- Stops a rubber track from walking sideways off its drive sprocket when the robot turns on the spot.
- It sits round a hub boss of 104 mm diameter, between two sprocket discs whose faces are 43 mm apart. The discs are solid only out to a radius of 55 mm; beyond that they have pockets.
- Two rows of rubber lugs run into those pockets. The rows' inner faces are 43 mm apart too. Lug tips reach in to a radius of 57 mm, and the belt's inner face lies at 80.9 mm.
- Side push: 430 N, at worst on one lug, in either direction.
- Mud and grit get in, and nobody will grease it.
- 60 a year.

The ring has to rub on rubber lugs in mud without grease or rust. PA12 does that, and at 60 a year printing it costs less than a mould.

Its core has a bore of 104.4 mm, reaches a radius of 55 mm and is 43 mm wide, so the discs' solid parts hold it in place without screws of its own.

Two cheeks rise from the core to a radius of 76 mm, which leaves 4.9 mm to the belt. Their outer faces stand 2 mm inside the lugs' faces, so the track runs free until it drifts. The outer 8 mm of each cheek is bevelled by 3 mm and leads a drifting lug back in.

The cheeks are 6 mm thick, and the gap between them is filled solid out to a radius of 68 mm, the bevel's foot. With the gap open, the core would be too weak: it is only 2.8 mm thick, and a push of 430 N at the bevel's foot, 13 mm above it, makes a moment of 5590 Nmm, which would bend a 30 mm strip of it to 143 MPa, where printed PA12 breaks at about 48 MPa. Filled, the ring is 39 mm thick there, and the same moment gives less than 1 MPa. Above the filling the cheeks stand free for 8 mm. Even at their rim, the push bends a 30 mm strip to only 19 MPa.

The part in FreeCAD (millimetres):

```python
"""Guide ring. Clamped between the sprocket's discs; its cheeks run between the rows of lugs and hold the track sideways."""

import FreeCAD as App
import Part
from FreeCAD import Vector

EDGE = 0.5  # lead-in chamfer
LUG_V = 29
LUG_W = 15
POCKET_ROOT = 55
BOSS_D = 104
BOSS_HALF = LUG_V - LUG_W / 2
GUIDE_R, GUIDE_PLAY, GUIDE_CHEEK = 76, 2, 6  # the ring between the rows of lugs


def both_ways(half):
    """A section that is given for z > 0, completed by its mirror image."""
    return half + [(r, -z) for r, z in half[::-1]]


bore, face = BOSS_D / 2 + 0.2, BOSS_HALF - GUIDE_PLAY
# Solid between the cheeks out to the bevel's foot: the core alone is too thin to hold them
half = [
    (GUIDE_R - 8, face - GUIDE_CHEEK),
    (GUIDE_R, face - GUIDE_CHEEK),
    (GUIDE_R, face - 3),
    (GUIDE_R - 8, face),
    (POCKET_ROOT, face),
    (POCKET_ROOT, BOSS_HALF),
    (bore + EDGE, BOSS_HALF),
    (bore, BOSS_HALF - EDGE),
]
points = [Vector(r, 0, z) for r, z in both_ways(half)]
section = Part.Face(Part.makePolygon(points + points[:1]))
ring = section.revolve(Vector(0, 0, 0), Vector(0, 0, 1), 360)

result = ring
Part.show(result)
```
